- The upright of a robot arm's floor stand, welded between two level plates that are 595 mm apart.
- Four 20 mm ribs are welded to it, one up the middle of each side.
- Bolt and pin holes go right through the upper plate round it, so it must stay within a 300 mm square about the stand's axis.
- Stretched out, the arm loads it with a steady 1.3 kN m. Its top may then lean by 0.05 mrad at most, ribs not counted, or the tool wanders.
- Starts and stops bring up to 6 kN m at the floor.
- Indoors, painted with the stand. Yearly need: 400.

Lean decides this piece. A 200 mm square tube with 10 mm wall leans by 1.3 × 10⁶ × 595 / (210,000 × 4.3 × 10⁷) = 0.09 mrad, which is too much. At 250 mm with the same wall the second moment is about 8.7 × 10⁷ mm⁴, and the lean falls to 0.04 mrad. It still stands 25 mm inside the room on every side.

Strength hardly matters: 6 kN m gives about 9 MPa. So S235 hollow section will do, which welds readily to plates and ribs. Its flat sides give the ribs a straight seat, which a round tube wouldn't.

The only work is two square saw cuts, 595 mm apart. The corners, 25 mm outside and 15 mm inside, come with the section.

The part in build123d (millimetres):

```python
"""Pedestal column."""

import math
from typing import NamedTuple
from build123d import *

PEDESTAL_H = 635
CENTRE = (0, 0)
PITCH = {3: 0.5, 4: 0.7, 5: 0.8, 6: 1, 8: 1.25, 10: 1.5, 12: 1.75, 16: 2}


class Holes(NamedTuple):
    side: str
    level: float
    spots: list
    d: float
    depth: float
    kind: str = "drilled"  # or tapped, reamed, jig reamed (to its end), flat (bottomed)
    through: bool = True
    counterbore: tuple = ()  # across, deep
    countersink: float = 0
    fine: float = 0  # the pitch, if it isn't coarse
    flat_end: bool = False  # a blind thread in a thin wall: flat drill, bottoming tap

    @property
    def pitch(self):
        return self.fine or PITCH[self.d]


class Pocket(NamedTuple):
    side: str
    level: float
    floor: float
    sketch: Face
    facing: bool = False  # the cutter may run out past the sketch


def sign(side):
    return -1 if side[0] == "-" else 1


def point(side, level, spot=CENTRE):
    u, v = spot
    return Vector({"X": (level, u, v), "Y": (u, level, v), "Z": (u, v, level)}[side[-1]])


def normal(side):
    return point(side, sign(side))


def on(side, level, spot=CENTRE, turn=0):
    """The place on a face, z out of it."""
    return Plane(point(side, level, spot), point(side, 0, (1, 0)), normal(side)).location * Rot(0, 0, turn)


def disc(d, at=CENTRE):
    return Face(Wire.make_circle(d / 2, Plane((*at, 0))))


def chained(turns):
    """A face from (start, middle, end) arcs and single points, joined by straight lines."""
    edges = []
    for turn, following in zip(turns, turns[1:] + turns[:1]):
        if len(turn) == 3:
            edges.append(Edge.make_three_point_arc(*turn))
        if (following[0] - turn[-1]).length > 1e-6:
            edges.append(Edge.make_line(turn[-1], following[0]))
    face = Face(Wire(edges))
    return face if face.normal_at().Z > 0 else chained([turn[::-1] for turn in turns[::-1]])


def rounded(corners, radius=0):
    """A face through (u, v) or (u, v, radius) corners."""
    spots, turns = [Vector(*c[:2]) for c in corners], []
    for k, corner in enumerate(corners):
        p, r = spots[k], corner[2] if len(corner) > 2 else radius
        a, b = (spots[k - 1] - p).normalized(), (spots[(k + 1) % len(spots)] - p).normalized()
        half = math.acos(max(-1, a.dot(b))) / 2
        turns.append([p + a * (r / math.tan(half)), p + (a + b).normalized() * (r / math.sin(half) - r), p + b * (r / math.tan(half))] if r else [p])
    return chained(turns)


def rect(u0, u1, v0, v1, radius=0):
    return rounded([(u0, v0), (u1, v0), (u1, v1), (u0, v1)], radius)


def square(wide, high=None, radius=0, at=CENTRE):
    high = high or wide
    return rect(at[0] - wide / 2, at[0] + wide / 2, at[1] - high / 2, at[1] + high / 2, radius)


def pad(axis, sketch, start, end, draft=0, edge=0, both=False):
    """The sketch extruded from one level to another; edge rounds its far rim, or both rims."""
    plane = {"X": Plane.YZ.offset(start), "Y": Plane.XZ.offset(-start), "Z": Plane.XY.offset(start)}[axis[-1]]
    way, face = point(axis, end - start).normalized(), plane * sketch.face()
    with BuildPart() as part:
        extrude(face if face.normal_at().dot(way) > 0 else -face, abs(end - start), taper=draft)
        if edge:
            rims = part.edges().group_by(Axis((0, 0, 0), way))
            fillet(rims[-1] + rims[0] if both else rims[-1], edge)
    return part.part


def spun(section):
    with BuildPart() as part:
        revolve(Plane.XZ * section, Axis.Z)
    return part.part


def drilled(holes):
    """Diameter and depth of the drill that opens these holes."""
    if holes.kind == "tapped":
        return round(holes.d - holes.pitch, 2), holes.depth + (0 if holes.through else (1.5 if holes.flat_end else 2) * holes.pitch)
    if holes.kind in ("reamed", "jig reamed"):
        return round(holes.d - (0.2 if holes.d <= 13 else 0.25), 2), holes.depth + (0 if holes.through or holes.kind == "jig reamed" else 1)
    return holes.d, holes.depth


def hole_shape(holes):
    r, (drill, deep) = holes.d / 2, drilled(holes)
    mouth = [(r, 0)]
    if holes.counterbore:
        mouth = [(holes.counterbore[0] / 2, 0), (holes.counterbore[0] / 2, -holes.counterbore[1]), (r, -holes.counterbore[1])]
    if holes.countersink:
        rim = mouth[0][0]
        mouth[:1] = [(holes.countersink / 2, 0), (rim, rim - holes.countersink / 2)]
    foot = [(0, -holes.depth)]
    if not holes.through and holes.kind != "flat":
        foot = [(drill / 2, -holes.depth), (drill / 2, -deep)] * (deep > holes.depth) + [(0, -deep - (0 if holes.flat_end else 0.3 * drill))]
    return spun(rounded([(0, 0), *mouth, (r, -holes.depth), *foot]))


def cutters(cut):
    if isinstance(cut, Holes):
        shape = hole_shape(cut)
        return [on(cut.side, cut.level, spot) * shape for spot in cut.spots]
    if isinstance(cut, Pocket):
        return [pad(cut.side, cut.sketch, cut.floor, cut.level + sign(cut.side) * cut.facing)]
    r, deep = cut.d / 2, abs(cut.level - cut.floor)
    mouth = [(r + cut.lead, 0), (r, -cut.lead)] if cut.lead else [(r, 0)]
    return [on(cut.side, cut.level, cut.at) * spun(rounded([(0, 0), *mouth, (r, -deep), (0, -deep)]))]


def machine(*cuts):
    """Cuts faces, pockets, bores and holes into the part that is being built."""
    for cut in cuts:
        add(cutters(cut), mode=Mode.SUBTRACT)


def pierced(outline, *holes):
    """A flat sketch: the outline less windows and (diameter, spots) holes."""
    with BuildSketch() as flat:
        add(outline)
        for hole in holes:
            add([disc(hole[0], spot) for spot in hole[1]] if isinstance(hole, tuple) else hole, mode=Mode.SUBTRACT)
    return flat.face()


def plate(flat, thickness, *cuts):
    with BuildPart() as part:
        extrude(flat, thickness, dir=(0, 0, 1))
        machine(*cuts)
    return part.part


PED_T = 20
PED_COLUMN, PED_WALL, PED_CORNER = 250, 10, 25
PED_CLEAR = PEDESTAL_H - 2 * PED_T

result = plate(pierced(square(PED_COLUMN, radius=PED_CORNER), square(PED_COLUMN - 2 * PED_WALL, radius=PED_CORNER - PED_WALL)), PED_CLEAR)
```
